The starter grip of a generator is a hollow T-shaped cup. The rope's knot lies inside it, and this part closes the open side, under the user's fingers.
- The cup's rim is 26 × 78 mm outside with 5 mm corners. Its opening is 21 × 73 mm with 2.5 mm corners, and its walls run almost straight for 10 mm down.
- It goes in by hand after the rope is knotted, and must come out again with a small screwdriver when the rope is changed.
- It must stay in when the grip snaps back against its seat.
- It should feel comfortable in a bare hand, also at -15 °C, with no sharp edge.
- Nothing pulls on it: the rope's force goes through the cup.
- We need 30,000 a year.

Since no rope force reaches this part, it can be soft: a TPE moulding that is pushed in, with no screw or clip.

The lid matches the cup's 26 × 78 mm rim and is 2 mm thick. Its upper edge is bevelled by 1.8 mm, so the fingers meet no corner.

Below it a plug goes 3.5 mm into the opening. The plug fits almost line to line, and a ring round it stands 0.3 mm proud on each side. That ring does the holding. Under it the plug tapers inward by 0.7 mm, which leaves its end 0.4 mm clear of the opening on each side, to start easily by hand.

The plug is hollow, with a wall of about 2 mm, so the ring can give way as it goes in and when the cap is prised out. The same softness lets the ring be stripped from a plain mould, without slides.

The model, in CadQuery:

```python
"""Grip cap."""

import cadquery as cq

THIN = 2.5  # wall of the cup


def prism(wide, high, *levels):
    """A drafted extrusion of a rounded rectangle through levels (height, inset, radius)."""
    outlines = [
        cq.Sketch()
        .rect(wide - 2 * inset, high - 2 * inset)
        .vertices()
        .fillet(radius)
        .moved(cq.Location(cq.Vector(0, 0, height)))
        for height, inset, radius in levels
    ]
    return cq.Workplane("XY").placeSketch(*outlines).loft(ruled=True)


plug = (26 - 2 * THIN, 78 - 2 * THIN)
cap = (
    prism(26, 78, (0, 0, 5), (1, 0.05, 4.95), (2, 1.8, 3.2))
    .union(
        prism(*plug, (-3.5, 0.4, 2.1), (-2.3, -0.3, 2.8), (-1.5, -0.04, 2.54), (0, -0.04, 2.54))
    )  # with a ring
    .cut(prism(*plug, (-4, 1.8, THIN / 2), (0, 1.9, THIN / 2)))
)

result = cap
```
